This is the vessel of a stovetop pressure cooker, closed by a bayonet lid. Heights are from the hob; angles from the long handle, seen from above.
- Hold at least 5 litres. The floor's underside lies 5.6 mm up, on a bonded base about 200 mm across.
- The lid's six lugs bear upward on the rim at height 174. Their tips lie at radius 117.2, inside a skirt of radius 122.5.
- Closed, the lugs span 24° each, the first from -142° to -118°. The lid lifts out after turning +30°.
- A stop tab on the lid, from -115° to -110.9° when closed, must meet the pot at the end of that turn.
- A gasket seals on top of the rim at radius 112 to 117.
- Handle brackets are welded to the wall on two sides, 148 mm up.
- Lid force: 3.9 kN in use, 6.1 kN when the safety valve opens, 10.8 kN if the valves are clogged and the gasket, as the last relief, lets go only at 250 kPa.
- Salt, acid food, flames. Blanks up to 500 mm; 100,000 a year.

The rim decides the sheet. Each lug takes 650 N in use, about 7 mm outside the middle of the wall. Spread over some 53 mm of rim, that is about 230 MPa in 1.5 mm sheet, and 360 MPa when the safety valve opens. With clogged valves each lug takes 1.8 kN before the gasket lets go, which is about 630 MPa. Drawn stainless 304 should bear that, as the draw shrinks the rim by over 40% and hardens it past 700 MPa; a pressure test to 250 kPa must confirm it.

The pot comes from a blank of about 440 mm, in two draws and a restrike. The wall leans 3.5° and the bottom radius is 12 mm, so the sheet flows without tearing. It holds about 5.75 litres.

The flange is trimmed to six lugs of radius 121.9, which leaves 0.6 mm to the skirt and 4.7 mm of overlap. Between them it drops to radius 116, 1.2 mm clear of the lid's lugs. Each gap is 36° wide for a 24° lug. The next lug starts at -80.6°, where the stop tab arrives after 30°. The flange's top stays flat outside its bend for the gasket.

CAD program (CadQuery, mm):

```python
"""Pot."""

from math import cos, radians, sin, tan
import cadquery as cq

POT_T = 1.5
CAP_T = 0.6
POT_R, POT_TAPER, POT_CORNER = 111, 3.5, 12
SPREADER_T = 5
FLOOR_Z = CAP_T + SPREADER_T
LUGS = 6
RIM_Z, RIM_R, RIM_BEND = 174, 116, 3
LUG_R, LUG_FROM, LUG_SPAN = 121.9, -140.6, 24
LID_Z = 197
LID_R = 124


def polar(r, angle):
    return r * cos(radians(angle)), r * sin(radians(angle))


def wall_r(z):
    """The outside radius of the pot at height z."""
    return POT_R - (RIM_Z - z) * tan(radians(POT_TAPER))


def drawn_pot(reach):
    """The pot before its flange is trimmed."""
    # centres of the bends at the floor and under the flange
    half_turn = (90 - POT_TAPER) / 2
    setback = tan(radians(half_turn))
    corner_x, corner_z = wall_r(FLOOR_Z) - POT_CORNER * setback, FLOOR_Z + POT_CORNER
    bend_x, bend_z = POT_R + RIM_BEND * setback, RIM_Z - RIM_BEND

    def corner(r, angle):
        x, z = polar(r, angle)
        return corner_x + x, corner_z + z

    def bend(r, angle):
        x, z = polar(r, angle)
        return bend_x + x, bend_z + z

    corner_in = POT_CORNER - POT_T
    bend_in = RIM_BEND + POT_T
    return (
        cq.Workplane("XZ")
        # outside face
        .moveTo(0, FLOOR_Z)
        .lineTo(*corner(POT_CORNER, -90))
        .threePointArc(corner(POT_CORNER, -90 + half_turn), corner(POT_CORNER, -POT_TAPER))
        .lineTo(*bend(RIM_BEND, 180 - POT_TAPER))
        .threePointArc(bend(RIM_BEND, 90 + half_turn), bend(RIM_BEND, 90))
        .lineTo(reach, RIM_Z)
        # inside face
        .lineTo(reach, RIM_Z + POT_T)
        .lineTo(*bend(bend_in, 90))
        .threePointArc(bend(bend_in, 90 + half_turn), bend(bend_in, 180 - POT_TAPER))
        .lineTo(*corner(corner_in, -POT_TAPER))
        .threePointArc(corner(corner_in, -90 + half_turn), corner(corner_in, -90))
        .lineTo(0, FLOOR_Z + POT_T)
        .close()
        .revolve(360, (0, 0, 0), (0, 1, 0))
    )


flange = cq.Workplane("XY").moveTo(*polar(LUG_R, LUG_FROM))
for k in range(LUGS):
    start = LUG_FROM + k * 360 / LUGS
    lug_end = start + LUG_SPAN
    next_lug = start + 360 / LUGS
    flange = (
        flange
        .threePointArc(polar(LUG_R, start + LUG_SPAN / 2), polar(LUG_R, lug_end))
        .lineTo(*polar(RIM_R, lug_end + 0.5))
        .threePointArc(polar(RIM_R, (lug_end + next_lug) / 2), polar(RIM_R, next_lug - 0.5))
    )
    if k < LUGS - 1:
        flange = flange.lineTo(*polar(LUG_R, next_lug))
flange = flange.close().extrude(LID_Z).edges("|Z").fillet(1)

result = drawn_pot(LID_R).intersect(flange)
```
